A safety scanner has to hang low in a robot's steel chassis, so that it looks out just under 200 mm above the floor. Please design what it stands on.

Measure from the scanner's vertical axis and the chassis' underside. The scanner is 80 x 80 mm, weighs 0.8 kg and comes down from above through a notch 83 mm wide that is open to the front. Its base must sit 42.5 mm below the underside. It has four M4 threads, 7 mm deep, at ±19, ±19, and its leads leave low at the rear.

Free room is 116 mm across and 41 mm ahead of the axis. Gear motors lie from 63 mm down. The place gets splashed, and standing water would reach the scanner's base. The chassis is S235, 5 mm thick, and is coated after all welding. We build 120 a year.

The scanner needs a level seat below the chassis that leaves its front and rear open. A U bent from one strip of 4 mm S235 gives that, and it can be welded to the chassis and coated with it.

The U is 100 mm wide outside and 92 mm inside. That clears the 80 mm scanner by 6 mm on each side, and puts the legs under solid metal beside the 83 mm notch. In the 116 mm of room, 8 mm remain outside each leg for the weld bead.

The legs are 46.5 mm high, so the upper face of the base lies 42.5 mm down. The lower face stays 16.5 mm above the motors, room for low screw heads. Four 4.5 mm holes take the screws from below.

The strip is 72 mm deep, so it ends 5 mm short of the front limit. With both ends open, water runs off, and the leads leave without a hole of their own.

The model, in CadQuery:

```python
"""Lidar bracket. A U under the chassis' notch, on which the lidar stands; water runs off at both ends.
The lidar's axis is the z axis, and z = 0 is the ground, so the chassis' underside lies on z = 170."""

import cadquery as cq

CLEAR = {2: 2.4, 2.5: 2.9, 3: 3.4, 4: 4.5, 5: 5.5, 6: 6.6, 8: 9, 10: 11}
CHASSIS_Z = 170
CHASSIS_T = 5
FLOOR = CHASSIS_Z + CHASSIS_T
LIDAR_BRACKET, LIDAR_BRACKET_T = (100, 72), 4  # under the chassis: width, length; thickness
LIDAR_SIZE, LIDAR_FEET, LIDAR_D = (80, 80, 95), (19, 19), 4  # size, half spacing of its threads, their size
LIDAR_Z = FLOOR - LIDAR_SIZE[2] / 2  # sunk up to its window, so that it scans under 200 mm and sees a person who lies on the floor (ISO 3691-4)

width, length = LIDAR_BRACKET
foot = LIDAR_Z - LIDAR_BRACKET_T

inside = (
    cq.Workplane("XY", origin=(0, 0, LIDAR_Z))
    .box(width - 2 * LIDAR_BRACKET_T, length, CHASSIS_Z - LIDAR_Z, centered=(True, True, False))
    .edges("|Y and <Z")
    .fillet(LIDAR_BRACKET_T)
)

bracket = (
    cq.Workplane("XY", origin=(0, 0, foot))
    .box(width, length, CHASSIS_Z - foot, centered=(True, True, False))
    .edges("|Y and <Z")
    .fillet(2 * LIDAR_BRACKET_T)
    .cut(inside)
    .faces("<Z")
    .workplane(origin=(0, 0, foot))
    .rarray(2 * LIDAR_FEET[0], 2 * LIDAR_FEET[1], 2, 2)
    .hole(CLEAR[LIDAR_D])
)

result = bracket
```
